We need the joint between a welding torch's cable and the copper tube of its neck. It passes 350 A, gas and a 4 mm wire liner, and keeps the cable's forces off the neck.

Datum is the end face that the cable's brass nut seats on, with an O-ring of 8 mm bore for the gas. That nut, M16 × 1.5, covers the first 13 mm. A thin nut of the same thread, 8 mm high, follows from 14 to 22 mm. It pulls against an insulating seat that reaches to 39 mm. The seat has a 16.1 mm bore, which widens over its last 7 mm to a pocket of 17.1 × 21.6 mm.

The copper tube, 12 mm outside and 7 mm bore, starts at 34 mm and is brazed in. An insulating sleeve, 15 mm outside, covers it from 45 mm on. Past the seat there is a 22 mm insulating bore, with metal that must stay dead from 49 mm. Allow for 5 N m of torsion from the cable. 400 a year.

The seat has to take push and torsion, so the terminal is shaped to lock into it. Its head is 21.5 mm across, with two flats 17 mm apart that lie in the pocket. Torsion of 5 N m presses on their ends with some 27 MPa, which an insulating laminate can bear.

Above the flats the head is full and round. The parts that overhang them rest on the seat's end face at 39 mm, and the thin nut draws them down.

The stem is threaded M16 × 1.5 for both nuts. Its 7 mm bore continues the tube's, so the liner meets no step. A socket 12.1 mm across and 11 mm deep takes the tube for brazing, with 2.4 mm of wall left at the flats. The head ends at 45 mm, 4 mm short of the dead metal.

Brass C360 threads cleanly, brazes to copper and seats well on the nut's brass. It is turned, then the flats are milled.

CAD program (CadQuery, mm):

```python
"""Neck terminal. The brief's datum, the end face under the cable's nut, is at z = 153."""

import cadquery as cq

EDGE = 0.3
TERMINAL_Z0 = 153
TERMINAL_THREAD = 16
TERMINAL_D = 21.5
TERMINAL_FLATS = 17
TERMINAL_KEY_Z = 185.5
CONDUCTOR_D, CONDUCTOR_BORE, CONDUCTOR_START = 12, 7, 187  # 75 mm2 of copper for 350 A
INSULATION_START = 198
INSULATOR_STEP_Z = 192

# square outer corners: both rims of the narrowest and widest diameters, and all at the two ends
corners = (
    cq.selectors.RadiusNthSelector(0)
    + cq.selectors.RadiusNthSelector(-1)
    + cq.selectors.StringSyntaxSelector("<Z or >Z")
)

terminal = (
    cq.Workplane("XY", origin=(0, 0, TERMINAL_Z0))
    .circle(TERMINAL_THREAD / 2)
    .extrude(TERMINAL_KEY_Z - TERMINAL_Z0)
    .faces(">Z")
    .workplane()
    .circle(TERMINAL_D / 2)
    .extrude(INSULATION_START - TERMINAL_KEY_Z)
    .faces(">Z")
    .workplane()
    .cboreHole(CONDUCTOR_BORE, CONDUCTOR_D + 0.1, INSULATION_START - CONDUCTOR_START)
    .edges(corners)
    .chamfer(EDGE)
)

flats = (
    cq.Workplane("XY", origin=(0, 0, TERMINAL_KEY_Z))
    .pushPoints([(side * (TERMINAL_FLATS / 2 + 6), 0) for side in (-1, 1)])
    .rect(12, 26)
    .extrude(INSULATOR_STEP_Z - TERMINAL_KEY_Z)
)

result = terminal.cut(flats)
```
